An optical encoder behind a servo motor needs a body for its two 8 x 16 x 5 mm bearings, loaded by a 10 N wave washer. It stands on three posts with M3 threads at radius 26 mm, at 90, 210 and 330 degrees; their tops are the datum. A 22 mm bore, in line with the motor shaft, begins 7.5 mm in front of them. At setting up, the encoder must turn at least 4 degrees each way. On its rear face, 3 mm behind the datum, lie a sensor board with M2 screws at radius 26, 21 degrees each side of 270, and a cover ring with M2.5 screws at ±25.5 mm on the horizontal. The sensor's gap is about 0.3 mm. The room is 63 mm across and reaches 90 C; 10,000 a year.

The gap of 0.3 mm depends on the rear face and the two bearing seats. I die-cast the housing in A380 and turn both faces, the hub and the seats; the rim and the slots stay as cast. The deck is 61 mm across and 3 thick. Its hub, 21.98 mm across and 10.5 long, enters the 22 mm bore by 3 mm, which centres the encoder and still lets it turn.

Both bearings sit at 16.02 mm, a loose fit for bonding, so that no press fit distorts such thin rings. A 1.5 mm shoulder with a 14 mm bore parts them. The front seat is 7 mm deep, which leaves room for the washer in front of its bearing.

Three cast slots, 4 mm between end centres, allow about 4.7 degrees each way round the M3 screws. The threads for sensor board and cover ring go right through the deck.

The part in CadQuery (millimetres):

```python
"""Encoder housing."""

import math
import cadquery as cq

SPIGOT_PLAY = 0.04
LEAD_IN = 0.5
STOCK = 0.5
CORE_DRAFT = 2
CLEAR = {2: 2.4, 2.5: 2.9, 3: 3.4, 4: 4.5}
ENCODER_BEARING = (8, 16, 5)
POST_R = 26
POST_ANGLES = (90, 210, 330)
DECK_D, DECK_T, HUB_D, HUB_L, DECK_SLOT = 61, 3, 22, 10.5, 4
BEARING_SHOULDER, SHOULDER_BORE, ENCODER_SEAT_D = 1.5, 14, 16.02  # outer rings bonded
EAR_R = 25.5
OPTICS_ANGLE = 270
DETECTOR_SCREW = (26, 21)


def polar(radius, angle):
    return radius * math.cos(math.radians(angle)), radius * math.sin(math.radians(angle))


def slope(angle):
    return math.tan(math.radians(angle))


EARS = [(EAR_R, 0), (-EAR_R, 0)]
DETECTOR_HOLES = [polar(DETECTOR_SCREW[0], OPTICS_ANGLE + side * DETECTOR_SCREW[1]) for side in (-1, 1)]

back = DECK_T + STOCK
hub, rear_seat = (HUB_D - SPIGOT_PLAY / 2) / 2, DECK_T - ENCODER_BEARING[2]
front_seat = rear_seat - BEARING_SHOULDER
seat, shoulder = ENCODER_SEAT_D / 2, SHOULDER_BORE / 2

# lets the encoder be turned into line with the magnets
slots = (
    cq.Workplane("XY", origin=(0, 0, back))
    .polarArray(POST_R, POST_ANGLES[0], 360, len(POST_ANGLES))
    .slot2D(DECK_SLOT + CLEAR[3] + 0.3, CLEAR[3] + 0.3, 90)
    .extrude(-(back + STOCK), taper=3)
)

housing = (
    cq.Workplane("XZ")
    .polyline([
        (shoulder, front_seat),
        (seat, front_seat),
        (seat, LEAD_IN - HUB_L),
        (seat + LEAD_IN, -HUB_L),
        (hub - LEAD_IN, -HUB_L),
        (hub, LEAD_IN - HUB_L),
        (hub, 0),
        (DECK_D / 2 - STOCK * slope(CORE_DRAFT), 0),
        (DECK_D / 2 - back * slope(CORE_DRAFT), DECK_T),
        (seat + LEAD_IN, DECK_T),
        (seat, DECK_T - LEAD_IN),
        (seat, rear_seat),
        (shoulder, rear_seat),
    ])
    .close()
    .revolve(360, (0, 0, 0), (0, 1, 0))
    .cut(slots)
    .faces(">Z")
    .workplane(origin=(0, 0, DECK_T))
    .pushPoints(EARS)
    .hole(2.5)
    .pushPoints(DETECTOR_HOLES)
    .hole(2)
)

result = housing
```
